- Job: holds a round spindle motor on a router's flat carriage, and opens slightly so that the motor can slide.
- Datum: carriage face, below the middle of the motor's axis. X runs across, Y along the axis, Z away from the carriage.
- Motor: 80 h7 stainless case, axis at Z 48, fed in from the +Y end.
- Two M6 x 40 socket head screws at X -45, Y ±20 close the clamp, pulling 5.4 kN each.
- One M6 x 25 at X -45, Y 0 pushes it open by 0.75 mm, then stops on its head.
- Heads are 10 mm across and 6 high; keys come from +Z.
- Carriage bolts: four M6, pattern unknown; customers drill.
- Motor loads: 1,000 N along Y, 500 N along X.
- Room: 150 wide, 75 long, 110 high. Mass limit 0.85 kg.
- Dry and dusty.
- 3,000 a year, from an aluminium foundry with three-axis mills.

The clamp has to flex for the jack screw yet carry 5.4 kN under each pinch head. That load on a 10 by 7 mm ring is 135 MPa, so I choose A356 in the T6 temper. At 3,000 a year a gravity die pays, and it saves milling a 2.3 kg block down to about 0.73 kg.

A 2.5 mm slit through the left wall at Z 48 makes two jaws, and the 8 mm arch is their spring. The walls taper 1.5 degrees for the die. At the slit the wall is 11.7 mm thick, and the 7 mm clearance holes stand 1.5 mm from the bore.

The jack's seat is 24.25 mm above the lower jaw, so its 25 mm screw opens 0.75 mm. The pinch seats are at Z 72, which gives over 13 mm of engagement in blind threads tapped 18 deep.

The bore is 80 mm with a 1.5 mm lead-in at +Y. The 136 mm base has blank flanges, 13 mm thick, for drilling.

CAD program (FreeCAD, mm):

```python
"""Body."""

import math

import FreeCAD as App
import Part
from FreeCAD import Vector

BORE_D = 80  # ISO 286 H7, for a motor case 80 h7
LEAD_IN = 1.5  # at the rear mouth, where the motor goes in
AXIS_Z = 48
ARCH_WALL = 8
LENGTH = 65
BASE_W = 136  # the buyer drills the flanges to suit the carriage
BASE_T = 13  # solid, with a flat underside
SADDLE_W = 106
SHOULDER_Z = 73
DRAFT = 1.5
CORNER_R = 1
FLANGE_CHAMFER = 0.5
SLIT_W = 2.5
LOWER_JAW_Z = AXIS_Z - SLIT_W / 2
THREAD_D = 6
PITCH = 1
HEAD_H = 6
SCREW_X = -45
SCREW_SPACING = 20
PINCH_AT = [(SCREW_X, -SCREW_SPACING), (SCREW_X, SCREW_SPACING)]
JACK_AT = (SCREW_X, 0)
SEAT_D = 11
SEAT_DEPTH = 1
SEAT_Z = SHOULDER_Z - SEAT_DEPTH
JACK_SEAT_DEPTH = 2  # sets the jack's stroke
JACK_SEAT_Z = SHOULDER_Z - JACK_SEAT_DEPTH
CLEARANCE_D = 7  # ISO 273 coarse, as the jaw swings 0.4 outward for each mm that it lifts
JACK_RELIEF = 3 * PITCH  # for the thread's run-out under the head
PINCH_RELIEF = 0.5  # the threads start below the sawn face
TAP_DRILL_D = THREAD_D - PITCH
THREAD_DEPTH = 18  # in the lower jaw
DRILL_DEPTH = 24  # with room for chips under the tap


def outer_form(length):
    """The solid outer form: base, drafted walls and arch."""
    arch_r = BORE_D / 2 + ARCH_WALL
    arch_x = math.sqrt(arch_r**2 - (SHOULDER_Z - AXIS_Z) ** 2)
    slope = math.tan(math.radians(DRAFT))
    right = [
        (arch_x, SHOULDER_Z),
        (SADDLE_W / 2 - SHOULDER_Z * slope, SHOULDER_Z),
        (SADDLE_W / 2 - BASE_T * slope, BASE_T),
        (BASE_W / 2 - FLANGE_CHAMFER, BASE_T),
        (BASE_W / 2, BASE_T - FLANGE_CHAMFER),
        (BASE_W / 2, 0),
    ]
    left = [(-x, z) for x, z in reversed(right)]
    points = [Vector(x, -length / 2, z) for x, z in right + left]
    arch = Part.Arc(points[-1], Vector(0, -length / 2, AXIS_Z + arch_r), points[0])
    outline = Part.Wire(Part.makePolygon(points).Edges + [arch.toShape()])
    form = Part.Face(outline).extrude(Vector(0, length, 0))
    corners = [
        e for e in form.Edges
        if e.BoundBox.YLength > length / 2 and abs(e.CenterOfMass.x) < SADDLE_W / 2
    ]
    return form.makeFillet(CORNER_R, corners)


body = outer_form(LENGTH)

# Motor bore, its lead-in, and the slit
along = Vector(0, 1, 0)
body = body.cut(Part.makeCylinder(BORE_D / 2, LENGTH, Vector(0, -LENGTH / 2, AXIS_Z), along))
body = body.cut(
    Part.makeCone(BORE_D / 2, BORE_D / 2 + LEAD_IN, LEAD_IN, Vector(0, LENGTH / 2 - LEAD_IN, AXIS_Z), along)
)
body = body.cut(
    Part.makeBox(SADDLE_W / 2, LENGTH, SLIT_W, Vector(-SADDLE_W / 2, -LENGTH / 2, LOWER_JAW_Z))
)

# Spot faces, which run into the foot of the arch
for x, y, z in [(*at, SEAT_Z) for at in PINCH_AT] + [(*JACK_AT, JACK_SEAT_Z)]:
    body = body.cut(Part.makeCylinder(SEAT_D / 2, HEAD_H, Vector(x, y, z)))

# Jack screw: threaded through the upper jaw
body = body.cut(
    Part.makeCylinder(CLEARANCE_D / 2, JACK_RELIEF, Vector(*JACK_AT, JACK_SEAT_Z - JACK_RELIEF))
)
body = body.cut(Part.makeCylinder(THREAD_D / 2, JACK_SEAT_Z - AXIS_Z, Vector(*JACK_AT, AXIS_Z)))

# Pinch screws: free in the upper jaw, blind M6 threads in the lower
for at in PINCH_AT:
    body = body.cut(
        Part.makeCylinder(
            CLEARANCE_D / 2, SEAT_Z - LOWER_JAW_Z + PINCH_RELIEF, Vector(*at, LOWER_JAW_Z - PINCH_RELIEF)
        )
    )
    body = body.cut(Part.makeCylinder(THREAD_D / 2, THREAD_DEPTH, Vector(*at, LOWER_JAW_Z - THREAD_DEPTH)))
    body = body.cut(Part.makeCylinder(TAP_DRILL_D / 2, DRILL_DEPTH, Vector(*at, LOWER_JAW_Z - DRILL_DEPTH)))

result = body
Part.show(result)
```
